- Lower half of a two-blade folding propeller's hub. Datum: centre of the motor's top face, blades along x.
- Motor: 34 mm face, M3 threads at (±4, ±13). A 20 mm shaft head, hollow to 12.5 mm, stands 2 mm up in the middle.
- Blades pivot about vertical axes at x = ±20. Each root is 29 mm across and 5 mm thick, with a 10 mm bush, between two 0.5 mm washers. A spring above needs 0.2 mm more.
- A 3 mm top plate closes the hub. It takes pivot ends of 10 mm, 2.6 mm deep, and an M5 screw on each pivot axis. The M3 screws run through it to the motor.
- Each blade pulls outward with 1.07 kN at 4,050 rpm, and folds at least 70° either way. Its lift pries on the top plate, which pulls on each M5 screw with up to 720 N.
- Rain and dust.
- Needed: 200 a year.

The blades' pull decides this part. Each pivot is a 9.95 mm pin milled in one with the plate, so no loose pin can work out. The pull acts 3 mm above the plate: 1,070 x 3 / 90 mm³ = 36 MPa at the pin's root, even with its M5 thread running through and no help from the top. The top's pull adds 720 / 58 mm² = 12 MPa. 7075-T6 bears that; the 3.5 mm floor under each pin needs a fatigue test.

The plate is a 74 x 34 mm slot shape, 8.5 mm thick. Two cheeks rise 6.2 mm between the blades: 5 mm of root, two washers and 0.2 mm for the spring. They set the gap, take the M3 screws in compression and stop a folded blade. With the screws running right through, a balanced propeller goes on and off as one.

From below, a 20 mm pilot, 2.5 mm deep, centres the hub on the shaft. Pockets of 18 mm under the pins save weight. The cheeks have no cross holes for balance weights, since 2.5 mm holes in line with the M3 screws would run into theirs. Outside each screw only 2.3 mm of depth would be left, 4 mm from the middle along the blades: steel plugs in both cheeks would make up 0.7 g mm, less than 0.01 g does at 100 mm out on a blade. So the propeller is balanced with lacquer toward the tip of the lighter blade.

CAD program (CadQuery, mm):

```python
"""Hub."""

import cadquery as cq

CLEAR = {3: 3.4, 4: 4.5, 5: 5.5, 6: 6.6}
SHAFT_HEAD = 20
SHAFT_HOLLOW = 12.5
PIVOT_X, HUB_W, HUB_T, HUB_CHAMFER = 20, 34, 8.5, 2.5
HUB_SCREW = (4, 13)  # four M3 through top and cheeks, so that the propeller comes off in one
HUB_PILOT_DEPTH, HUB_POCKET_D, HUB_POCKET_DEPTH = 2.5, 18, 5
CHEEK_L, CHEEK_Y = 14, 10
BLADE_T = 5
WASHER_T = 0.5
FORK_PLAY = 0.2
FORK = BLADE_T + 2 * WASHER_T + FORK_PLAY
PIVOT_BORE, PIVOT_PLAY, PIVOT_ENTRY, PIVOT_LEAD = 10, 0.05, 2.6, 0.4  # pins in one with the hub take the blades' pull, and locate washers and top
PIVOT_D, PIVOT_L = PIVOT_BORE - PIVOT_PLAY, FORK + PIVOT_ENTRY


def both(points):
    """Each point and its twin across x = 0."""
    return [(side * p[0], *p[1:]) for p in points for side in (1, -1)]


def four(x, y):
    return [(x, y), (-x, y), (-x, -y), (x, -y)]


def pins(d, points, z0, z1):
    return cq.Workplane("XY", origin=(0, 0, z0)).pushPoints(points).circle(d / 2).extrude(z1 - z0)


HUB_SCREWS = four(*HUB_SCREW)
PIVOTS = both([(PIVOT_X, 0)])

cheeks = (
    cq.Workplane("XY", origin=(0, 0, HUB_T))
    .pushPoints([(0, side * (CHEEK_Y + HUB_W / 2) / 2) for side in (1, -1)])
    .rect(CHEEK_L, HUB_W / 2 - CHEEK_Y)
    .extrude(FORK)
)

hub = (
    cq.Workplane("XY")
    .slot2D(2 * PIVOT_X + HUB_W, HUB_W)
    .extrude(HUB_T)
    .faces("<Z")
    .edges()
    .chamfer(HUB_CHAMFER)
    .union(cheeks)
    .union(pins(PIVOT_D, PIVOTS, HUB_T, HUB_T + PIVOT_L))
    .faces(">Z")
    .edges()
    .chamfer(PIVOT_LEAD)
    .cut(pins(SHAFT_HEAD, [(0, 0)], 0, HUB_PILOT_DEPTH))
    .cut(pins(SHAFT_HOLLOW, [(0, 0)], 0, HUB_T))
    .cut(pins(HUB_POCKET_D, PIVOTS, 0, HUB_POCKET_DEPTH))
    .cut(pins(5, PIVOTS, 0, HUB_T + PIVOT_L))
    .cut(pins(CLEAR[3], HUB_SCREWS, 0, HUB_T + FORK))
)

result = hub
```
